- Encloses the first joint of a robot arm, turns with it, and carries the second joint on its side.
- Datum: centre of the lower face, z up the turning axis, x along the side branch. A fixed Ø90 foot lies 1 mm below.
- Lip seal Ø58 outside, 4 wide, from z = 1.5. It runs on a fixed Ø48 sleeve, whose Ø52 foot reaches up to z = 1 inside the lower opening.
- Bearing outer ring Ø65 and a gear case of Ø78.94, both seated at z = 6. The case has sixteen M3 on Ø73, first at 11.25°, and a Ø3 dowel at radius 36.5 on the x axis.
- All inner parts, up to Ø79, enter from above.
- Cap set Ø90 at z = 111, four M2 on Ø84 at 45°.
- Next joint: axis at z = 60, face at x = 54. Spigot Ø40 × 2, two Ø4 dowels on Ø33, above and below the axis, standing 6 mm out; eight M4 on Ø33, first 22.5° from a dowel. Wires pass into it.
- Zero marks: foot and next joint each have two notches 1.5 wide in the rim at their seam, in line with the y axis in the middle of the joint's range.
- Torque about the branch: 58 N m held, 107 N m peak. IP54.
- 300 a year; no die-casting tool.

Two hollow cylinders meeting at a right angle are cheap to cast and costly to cut from solid. The housing is a sand casting in A356-T6 round one core; the barrel is then turned and the branch milled.

- **Walls:** 4 mm. In the Ø88 branch, 107 N m gives about 2.5 MPa of shear, so the wall is a casting size. An 8.5 mm blend joins branch and barrel.
- **Floor:** an inner flange 6 mm thick carries bearing and gear case, with M3 threads right through it. A Ø79 pilot above it centres the case. The case screws are set in thread locker and the dowel is pressed in, which seals these through holes for IP54.
- **Upper rim:** the bore narrows from Ø82 to Ø80, which thickens the rim for the M2 threads and still passes the inner parts.
- **Branch end:** a 12.5 mm boss holds the M4 threads, the centring recess and two close slots for the dowels. A Ø24 hole lets the wires through.

The part in FreeCAD (millimetres):

```python
"""Base housing. T-shaped joint housing. It takes no link tube, so its branch ends in the seat for the next joint's hub."""

import math
import FreeCAD as App
import Part
from FreeCAD import Vector

SHOULDER_OFFSET = 115  # axis 1 to the middle of the upper arm
SEAM = 1  # gap at each turning seam
PRESS = 0.01  # a pressed dowel's hole is twice this under the dowel
LEAD = 0.5  # lead-in chamfer
PITCH = {2: 0.4}
WALL = 4  # as cast
FLOOR = 6  # the housing's inner flange, under the output bearing
PILOT_TOP = 14
LIP_LENGTH = 7  # thicker rim for the cap screws
SEAL_Z = 1.5
NOSE_RECESS = 2.5
PIN_FLOAT = 1  # of a hub's pin along its slot
ZERO_MARK = (1.5, 1, 3)  # notches on both sides of a seam, in line in the middle of its range: width, depth, length
CASE_PIN = (3, 10, 5.5)
CAP_HEIGHT = 6

# The sizes of the joint module. Screw circles are (count, thread, circle).
d = 90  # housing
length = 117  # seam to the top of the cap
axis_z = 60  # seam to the branch's axis
branch = SHOULDER_OFFSET - 60 - SEAM  # axis to the branch's face
blend = 8.5
roller = (40, 65)  # crossed roller bearing: bore, outside
hub_screws = (8, 4, 33)
hub_pin = (4, 12)  # two dowels: diameter, length
spline_screws = (16, 3, 62)

top = length - CAP_HEIGHT
pilot_d = d - 11
mouth_d = d - 10
sleeve_d = roller[0] + 8
seal_d = sleeve_d + 10
end_wall = branch - d / 2 + 3.5
way_d = roller[0] * 0.8 - 8
pin_slot = (hub_pin[0], NOSE_RECESS + hub_pin[1] / 2)  # width, with no play, and depth

Z = Vector(0, 0, 1)
Z_TO_X = App.Rotation(Vector(0, 1, 0), 90)
OVER = App.Placement(Vector(0, 0, 0), App.Rotation(Vector(0, 1, 0), 180))
branch_axis = App.Placement(Vector(0, 0, axis_z), Z_TO_X)
branch_face = App.Placement(Vector(branch, 0, axis_z), Z_TO_X)


def turned(*corners):
    """Round piece about z, from the corners (diameter, z) or (diameter, z, chamfer) of its half section."""
    spots, points = [Vector(c[0] / 2, 0, c[1]) for c in corners], []
    for i, corner in enumerate(corners):
        if len(corner) == 3:
            for n in (spots[i - 1], spots[(i + 1) % len(spots)]):
                points.append(spots[i] + (n - spots[i]).normalize() * corner[2])
        else:
            points.append(spots[i])
    face = Part.Face(Part.makePolygon(points + [points[0]]))
    return face.revolve(Vector(0, 0, 0), Z, 360)


def circle_of(count, circle, z, start=0.0):
    """Places on a bolt circle."""
    angles = [math.radians(start + 360 * i / count) for i in range(count)]
    return [Vector(circle / 2 * math.cos(a), circle / 2 * math.sin(a), z) for a in angles]


def holes(places, d, depth):
    """Equal holes, down from their places."""
    return [Part.makeCylinder(d / 2, depth, p, Vector(0, 0, -1)) for p in places]


def slots(radius, overall, width, depth, start=0):
    """Two opposite radial slots, down from z = 0."""
    r = width / 2
    x0, x1 = radius - overall / 2 + r, radius + overall / 2 - r
    outline = Part.Wire([
        Part.LineSegment(Vector(x0, -r, 0), Vector(x1, -r, 0)).toShape(),
        Part.Arc(Vector(x1, -r, 0), Vector(x1 + r, 0, 0), Vector(x1, r, 0)).toShape(),
        Part.LineSegment(Vector(x1, r, 0), Vector(x0, r, 0)).toShape(),
        Part.Arc(Vector(x0, r, 0), Vector(x0 - r, 0, 0), Vector(x0, -r, 0)).toShape(),
    ])
    slot = Part.Face(outline).extrude(Vector(0, 0, -depth))
    return [slot.rotated(Vector(0, 0, 0), Z, start + a) for a in (0, 180)]


def zero_marks(radius):
    """The two notches in the rim of a face at a turning seam."""
    width, depth, length = ZERO_MARK
    return slots(radius + depth, 4 * depth, width, length, 90)


def placed(shapes, place):
    return [s.transformed(place.toMatrix()) for s in shapes]


def hub_threads(depth):
    """Threads for a hub's screws, in the link that it is fixed to."""
    count, m, circle = hub_screws
    return holes(circle_of(count, circle, -NOSE_RECESS, 180 / count), m, depth - NOSE_RECESS)


def hub_seat(part, face, depth):
    """Cuts the recess that centres a hub, the cable way, the threads, and the radial slots in which its pins take torque."""
    bore = roller[0]
    recess = turned((0, 0), (bore + 2 * LEAD, 0), (bore, -LEAD), (bore, -NOSE_RECESS),
                    (way_d, -NOSE_RECESS), (way_d, -depth), (0, -depth))
    part = part.cut(placed([recess], face)[0])
    width, slot_depth = pin_slot
    pins = slots(hub_screws[2] / 2, PIN_FLOAT + width, width, slot_depth)
    return part.cut(placed(pins + hub_threads(depth) + zero_marks(d / 2 - 1), face))


def housing_skin(branch_d, reach, z0, z1):
    """Barrel and branch, blended."""
    barrel = Part.makeCylinder(d / 2, length + 20, Vector(0, 0, -10)).rotated(Vector(0, 0, 0), Z, 180)
    arm = Part.makeCylinder(branch_d / 2, reach)
    arm.Placement = branch_axis
    skin = barrel.fuse(arm).removeSplitter()
    seam = [e for e in skin.Edges if not isinstance(e.Curve, (Part.Line, Part.Circle))]
    skin = skin.makeFillet(blend, seam)
    return skin.common(Part.makeBox(3 * d, 3 * d, z1 - z0, Vector(-1.5 * d, -1.5 * d, z0)))


def branch_room():
    """The room in the branch, shut by an end wall with a boss."""
    wide, boss = d - 2 - 2 * WALL, roller[0] + 2
    room = turned((0, 0), (wide, 0), (wide, branch - 7, 2), (boss + 12, branch - 7),
                  (boss, branch - end_wall), (0, branch - end_wall))
    return placed([room], branch_axis)[0]


inside = d - 2 * WALL
housing = housing_skin(d - 2, branch, 0, top)
housing = housing.cut(turned(
    (0, 0), (seal_d - 5, 0), (seal_d - 5, SEAL_Z), (seal_d, SEAL_Z), (seal_d, FLOOR, LEAD), (pilot_d, FLOOR),
    (pilot_d, PILOT_TOP), (inside, PILOT_TOP + 3), (inside, top - LIP_LENGTH - 1.5), (mouth_d, top - LIP_LENGTH),
    (mouth_d, top), (0, top)))
housing = housing.cut(branch_room())
housing = hub_seat(housing, branch_face, end_wall)

case_count = spline_screws[0]
case_holes = holes(circle_of(case_count, pilot_d - 6, FLOOR, 180 / case_count), 3, FLOOR)
case_pin_hole = holes([Vector(pilot_d / 2 - 3, 0, FLOOR)], CASE_PIN[0] - 2 * PRESS, FLOOR)
cap_circle = circle_of(4, d - 6, top, 45)
cap_threads = holes(cap_circle, 2, 5.4)
cap_cores = holes(cap_circle, 2 - PITCH[2], 5.4 + 2 * PITCH[2])  # drilled beyond a blind thread
housing = housing.cut(case_holes + case_pin_hole + cap_threads)
housing = housing.cut(cap_cores)
housing = housing.cut(placed(zero_marks(d / 2), OVER))

result = housing.removeSplitter()
Part.show(result)
```
